A lifting eye comes up through a gutter in a generator's roof. The slot round it must not let rain onto the machine below.

- Eye: a steel plate 260 x 20 where it leaves the gutter; from 13 mm above the sheet it narrows upward.
- Gutter: flat painted sheet, 2 mm thick, 240 wide, with a slot of 276 x 36 centred on the eye.
- The eye belongs to a separate frame and shifts slightly against the roof when the set is lifted.
- Sun, frost and standing water.
- It is put on from above, once the gutter is in place; 400 a year.

The gap to cover is 8 mm all round, between two things that move against each other, so the seal has to be soft. A flat piece of EPDM, 3 mm thick, bends with the eye and stands sun and frost. It is cut from sheet; nothing about it needs a mould.

The opening is 254 x 14, 3 mm less than the eye on every side, so that its edge turns up and presses on the steel. One of exactly the eye's size would only meet the steel: when the eye shifts, or the opening is cut slightly large, a gap would open and let standing water through. With 3 mm in hand, the edge stays on the eye through a shift of nearly that much. The opening's corners have a radius of 3, as the rubber is stretched there and could tear from a square one. The eye narrows upward in width only and stays 20 thick, so the seal's ends fit closely only at the bottom, but its long sides rub on the eye's faces all the way and it has to be pushed down.

Outside it measures 320 x 80. That laps the sheet by 22 mm on every side of the slot, a broad band for glue. The outer corners have a radius of 15, as square ones would be the first to lift.

The part in CadQuery (millimetres):

```python
"""Eye seal."""

import cadquery as cq

EYE_T = 20
EYE_W = 260
GRIP = 3  # the opening is smaller than the eye by this much on every side


def make_eye_seal():
    """Keeps rain out of the slot round the lifting eye"""
    opening = cq.Workplane("XY").rect(EYE_W - 2 * GRIP, EYE_T - 2 * GRIP).extrude(3).edges("|Z").fillet(3)
    return (
        cq.Workplane("XY")
        .rect(EYE_W + 60, EYE_T + 60)
        .extrude(3)
        .edges("|Z")
        .fillet(15)
        .cut(opening)
    )


result = make_eye_seal()
```
